Please design the frame between a small servo's gear cover and its base. Heights run up from its bottom seam, x from mid-length; all axes lie at y = 0.

- Motor, from below at x = −5.2, front at 5.6: can 10 mm, 8 across flats, 12 long; boss 3.98 × 0.4; pinion 2.4 across.
- Potentiometer, from below at x = 5.9, front at 4.9: 9 mm, 4 high; bush 2.96 × 0.6; shaft 1.4; two side notches 0.84 wide, 3.98 from the axis.
- Fixed 0.98 mm pin at x = 0.3, its top held in the gear cover from 15.3 to 16.9. Its 9.4 mm wheel runs at 6.9; another on the potentiometer shaft runs at 7.75.
- Both seams: 23.5 × 11.7 outline, corners 0.8, less draft. Top seam at 8.2.
- Four 1.2 mm screws at (±10.3, ±4.4).

The whole passes a 24 × 12.2 opening. Stall puts 52 N on the pin, 13.5 up. Moulds open straight. 200,000 a year.

Parts come from both sides, so I put one deck across the frame and core it from above and below: a straight-pull ABS moulding. All three axes then sit in one piece, which keeps the gear centres true.

The motor's lead-in, 1.5 mm up, is cut from the partition and ribs only. Cut right across the frame, it would also bite 0.2 mm into the two screw posts beside the can, and the lower core would catch there. The posts clear the can by nearly 0.09 mm without it.

The deck is 1.05 mm thick. A 4.0 mm hole centres the motor's boss and lets the pinion through. A 1.1 mm partition and five ribs hold the can with 0.05 mm of play. Two keys stand in the potentiometer's notches and stop it turning.

The pin gets a blind seat of 0.97 mm, 0.95 deep, for a light press. It stands over the partition, which backs its thin floor. The gear cover holds the pin's other end, so only about 14 N of the 52 N comes on this seat: 18 N/mm² over its straight 0.8 mm, under half the yield strength of ABS. Raised pads carry the two gears; the second is cut back to clear the first wheel.

The walls are relieved to 9.7 mm round both wheels, 0.15 mm clear. Tongues 0.4 thick and 0.5 high locate the gear cover, and a rebate takes the base's tongues. The screw ways are 1.3 mm, widening downward for draft.

The part in build123d (millimetres):

```python
"""Middle case. Gear deck with the motor and potentiometer pockets under it. Its origin lies in the lower seam; the levels listed below count from the servo's base, 8 mm further down."""

import math
from build123d import *

case_length, case_width, corner_radius = 23.5, 11.7, 0.8
lower_seam = 8.0
upper_seam = 16.2
case_draft = 0.5
small_radius = 0.2
seam_break = 0.1
wall = 1.05
rib = 0.8
rib_reach = 1.3
room_radius, inside_radius, wheel_room = 0.3, 0.25, 9.7
deck_under = 13.6  # gear deck of the middle case
tongue_thickness, tongue_height, tongue_taper, tongue_setback, tongue_gap = 0.4, 0.5, 2, 1.7, 2.4
step_play = 0.05
step_room = 0.1
lead_in, lead_in_flare = 0.3, 0.15  # depth of a bore's lead-in, and how much wider it is a side
deck_top = deck_under + wall
screw_x = 10.3
screw_y = 4.4
post_radius = 1.6
screw_clearance = 1.3
output_x, centres = 5.9, 5.6
motor_centres = 5.5
idler_x = output_x - centres
motor_x = idler_x - motor_centres
first_z = 14.9
second_z = 15.75
thrust_diameter, thrust_cutback, end_play = 3.6, 0.3, 0.05
pin_z = 13.9
pin_seat = 0.97
bore_play = 0.03
motor_diameter = 10.0
motor_flats = 8.0
motor_boss = 4.0
partition = 1.1
motor_play = 0.05
motor_rib_z = 9.5
motor_rib_pitch = 4.0
pot_z = 12.9
pot_bush = 3.0
pot_bush_height = 0.6
pot_seat = 5.0
pot_shaft = 1.4
pot_key_y, pot_key_end, pot_key_nose = 4.0, 9.6, 0.25
second_bore = pot_shaft + bore_play
UP = (Align.CENTER, Align.CENTER, Align.MIN)
DOWN = (Align.CENTER, Align.CENTER, Align.MAX)
corners = [(sx, sy) for sx in (-1, 1) for sy in (-1, 1)]
screw_points = [(sx * screw_x, sy * screw_y) for sx, sy in corners]
top_inset = (upper_seam - lower_seam) * math.tan(math.radians(case_draft))


def at(z):
    return Plane.XY.offset(z)


def drafted(outline, z, height, angle, radius):
    """An outline extruded from the level z, up or down, narrowing by the draft angle and rounded at its far end."""
    with BuildPart() as prism:
        extrude(at(z) * outline, height)
        sides = prism.faces() - prism.faces().filter_by(Plane.XY)
        draft(sides, at(z), math.copysign(angle, height))
        fillet(prism.edges().group_by(Axis.Z)[-1 if height > 0 else 0], radius)
    return prism.part


def case_outline(inset):
    with BuildSketch() as outline:
        RectangleRounded(case_length - 2 * inset, case_width - 2 * inset, max(corner_radius - inset, small_radius))
    return outline.sketch


def corner_blocks(radius):
    """The four corners of the case, each reaching in to a radius about its screw."""
    size = 8
    with BuildSketch() as blocks:
        with Locations([(sx * (screw_x - radius + size / 2), sy * (screw_y - radius + size / 2)) for sx, sy in corners]):
            Rectangle(size, size)
        inner = [v for v in blocks.vertices() if abs(v.X) < screw_x and abs(v.Y) < screw_y]
        fillet(inner, radius)
    return blocks.sketch


def room_outline(inset):
    """The inside of a shell, between its walls and screw posts."""
    with BuildSketch() as room:
        add(case_outline(inset))
        add(corner_blocks(post_radius), mode=Mode.SUBTRACT)
        fillet([v for v in room.vertices() if abs(v.X) > screw_x + 0.1 or abs(v.Y) > screw_y + 0.1], room_radius)
    return room.sketch


def motor_outline(more=0.0):
    with BuildSketch() as outline:
        Circle(motor_diameter / 2 + more)
        Rectangle(2 * motor_diameter, motor_flats + 2 * more, mode=Mode.INTERSECT)
    return outline.sketch


def tongue_outline(inset, ends, more=0.0):
    """Strips along the inside of the walls at a seam: on both sides, and at the ends that are named (-1, 1)."""
    offset, thickness, setback = tongue_thickness / 2 - inset, tongue_thickness + 2 * more, tongue_setback - more
    with BuildSketch() as strips:
        with GridLocations(0, case_width + 2 * offset, 1, 2):
            Rectangle(2 * (screw_x - setback), thickness)
        with Locations([(end * (case_length / 2 + offset), 0) for end in ends]):
            Rectangle(thickness, 2 * (screw_y - setback))
    return strips.sketch


seam, under, top, rib_end = (z - lower_seam for z in (upper_seam, deck_under, deck_top, motor_rib_z))
# Motor pocket: a partition and five ribs. The lead-in is cut before they join the case, so that it spares the screw posts
pocket_x, pocket_y = motor_diameter / 2 + motor_play, motor_flats / 2 + motor_play
with BuildPart() as pocket:
    with BuildSketch(at(under)):
        with Locations((motor_x + pocket_x + partition / 2, 0)):
            Rectangle(partition, case_width - wall)
        with Locations((motor_x - pocket_x - rib / 2, 0)):
            Rectangle(rib, rib)
        with Locations((motor_x, 0)), GridLocations(motor_rib_pitch, 2 * pocket_y + rib_reach, 2, 2):
            Rectangle(rib, rib_reach)
    extrude(amount=rib_end - under, taper=case_draft)
    extrude(Pos(motor_x, 0, rib_end) * motor_outline(lead_in + step_play), rib, taper=30, mode=Mode.SUBTRACT)

with BuildPart() as case:
    extrude(case_outline(0), seam, taper=case_draft)
    chamfer(case.edges().group_by(Axis.Z)[0] + case.edges().group_by(Axis.Z)[-1], seam_break)

    # Well for the first gear, and the tongues that locate the top case, broken where the wheels pass
    add(drafted(room_outline(top_inset + wall), seam, top - seam, case_draft, inside_radius), mode=Mode.SUBTRACT)
    with BuildSketch(at(seam)):
        add(tongue_outline(top_inset + wall, (-1, 1)))
        with Locations((idler_x, 0), (output_x, 0)):
            Rectangle(tongue_gap, case_width, mode=Mode.SUBTRACT)
            Rectangle(case_width, tongue_gap, mode=Mode.SUBTRACT)
    extrude(amount=tongue_height, taper=tongue_taper)

    # The walls and posts are relieved round the first and the second wheel
    with Locations((idler_x, 0, top), (output_x, 0, top)):
        Cylinder(wheel_room / 2, seam + tongue_height - top, align=UP, mode=Mode.SUBTRACT)

    # Room under the deck, and the rebate for the base's tongues
    add(drafted(room_outline(wall), 0, under, case_draft, inside_radius), mode=Mode.SUBTRACT)
    extrude(tongue_outline(wall, (-1,), step_play), tongue_height + step_room, mode=Mode.SUBTRACT)

    # Partition and ribs of the motor pocket
    add(pocket.part)

    # Motor seat, which centres the can by its boss
    with Locations((motor_x, 0, under)):
        Cylinder(motor_boss / 2, top - under, align=UP, mode=Mode.SUBTRACT)
        Cone(motor_boss / 2 + lead_in_flare, motor_boss / 2, lead_in, align=UP, mode=Mode.SUBTRACT)

    # Blind seat of the idler pin, in the first gear's thrust pad
    pad_top = first_z - end_play
    with Locations((idler_x, 0, pad_top - lower_seam)):
        Cylinder(thrust_diameter / 2, pad_top - deck_top, align=DOWN)
        Cylinder(pin_seat / 2, pad_top - pin_z, align=DOWN, mode=Mode.SUBTRACT)
        Cone(pin_seat / 2, pin_seat / 2 + lead_in_flare, lead_in_flare, align=DOWN, mode=Mode.SUBTRACT)

    # Keys that stand in the potentiometer's notches, with noses that lead it in
    with BuildSketch(at(under)):
        with Locations((output_x, 0)), GridLocations(0, 2 * pot_key_y + rib_reach, 1, 2):
            Rectangle(rib, rib_reach)
    extrude(amount=pot_key_end - deck_under, taper=case_draft)
    ends = [edge for edge in case.edges(Select.LAST) if abs(edge.center().Z + lower_seam - pot_key_end) < step_play]
    chamfer([edge for edge in ends if abs(edge.center().Y) < case_width / 2 - wall - step_room], pot_key_nose)

    # The second gear's thrust pad, cut back to clear the first wheel
    with BuildSketch(at(top)):
        with Locations((output_x, 0)):
            Circle(thrust_diameter / 2)
        with Locations((output_x - thrust_cutback, 0)):
            Rectangle(thrust_diameter, 2 * thrust_diameter, align=(Align.MAX, Align.CENTER), mode=Mode.SUBTRACT)
    extrude(amount=second_z - end_play - deck_top)

    # Seat of the potentiometer, and the bearing of its shaft in the deck
    with Locations((output_x, 0, pot_z - lower_seam)):
        Cylinder(pot_seat / 2, deck_under - pot_z, align=UP)
        Cylinder(pot_bush / 2, pot_bush_height + step_room, align=UP, mode=Mode.SUBTRACT)
        Cone(pot_bush / 2 + lead_in_flare, pot_bush / 2, lead_in, align=UP, mode=Mode.SUBTRACT)
        Cylinder(second_bore / 2, second_z - pot_z, align=UP, mode=Mode.SUBTRACT)
        with Locations((0, 0, pot_bush_height + step_room)):
            Cone(second_bore / 2 + lead_in_flare, second_bore / 2, lead_in, align=UP, mode=Mode.SUBTRACT)

    # Drafted ways for the case screws
    with Locations(screw_points):
        Cone(screw_clearance / 2 + top_inset, screw_clearance / 2, seam, align=UP, mode=Mode.SUBTRACT)

result = case.part
```
